A magnet actuator of 0.3 mN m steers a tail surface of a tiny aircraft through a wire pushrod. This arm sits on the actuator's shaft and moves the wire. One design serves both elevator and rudder.

- Shaft: 1.0 mm thick, standing 1.2 mm out of the housing's side wall. It may turn 20° each way.
- Wire: 0.4 mm, with an end bent square to enter the arm. Its straight part is 2.1 mm long and also takes a 1.0 mm sleeve.
- The housing's top is 3.7 mm above the shaft's axis, and the wire passes over it.
- Far ends: horns of 5.8 mm radius (elevator, ±20°) and 4.75 mm (rudder, ±25°). Each surface needs at least 0.2 mN m.
- The actuator centres itself only weakly, so the arm's weight must not turn it.
- 40 a year, indoors.

Two limits fix the arm's length. The rudder's ±25° on a 4.75 mm horn needs at least 4.75 × sin 25° / sin 20° = 5.9 mm, or the shaft turns too far. Its 0.2 mN m must also be there at full throw, where the horn's lever has shrunk to 4.75 × cos 25° = 4.3 mm. The arm's lever may then be at most 0.3 × 4.3 / 0.2 = 6.5 mm, and with the wire's travel of 4.75 × sin 25° = 2.0 mm that allows an arm of √(6.5² + 2.0²) = 6.8 mm. I take 6.6 mm. Both surfaces then reach full throw with the shaft at about 18°, and the wire runs well above the housing.

The arm is double, with a hole at each end. Only one is used, but the piece balances on its shaft and fits either side.

It carries just 0.3 / 6.6 = 0.045 N, so nylon sheet of 0.8 mm is ample, and it leaves room on the wire for the sleeve. Milling cuts outline and holes from one sheet. The arm is 1.6 mm wide and swells to 2.6 mm round the 1.05 mm shaft bore, which leaves 0.05 mm for glue. The wire holes are 0.45 mm, to keep play low.

The part in CadQuery (millimetres):

```python
"""Actuator arm, drawn flat: the shaft's axis is z, and the arm's length, upright in use, lies along x."""

import cadquery as cq

PLAY = 0.05  # machined pieces: end play, and on the diameter running clearance or glue gap
FRAME_FILLET = 1.1
COIL_SHAFT_D = 1.0
LEVER_ARM, LEVER_W, LEVER_HUB_D, LEVER_T = 6.6, 1.6, 2.6, 0.8
WIRE_HOLE = 0.45


def inside_corners(body):
    """The corners of an outline that a cutter has to round."""
    return body.edges("|Z").filter(lambda e: abs(e.Center().x) < LEVER_HUB_D / 2)


def lever_blank():
    arm = cq.Workplane("XY").slot2D(2 * LEVER_ARM + LEVER_W, LEVER_W).extrude(LEVER_T)
    hub = cq.Workplane("XY").circle(LEVER_HUB_D / 2).extrude(LEVER_T)
    return inside_corners(arm.union(hub)).fillet(FRAME_FILLET)


result = (
    lever_blank()
    .faces(">Z")
    .workplane(origin=(0, 0, 0))
    .hole(COIL_SHAFT_D + PLAY)
    .pushPoints([(-LEVER_ARM, 0), (LEVER_ARM, 0)])
    .hole(WIRE_HOLE)
)
```
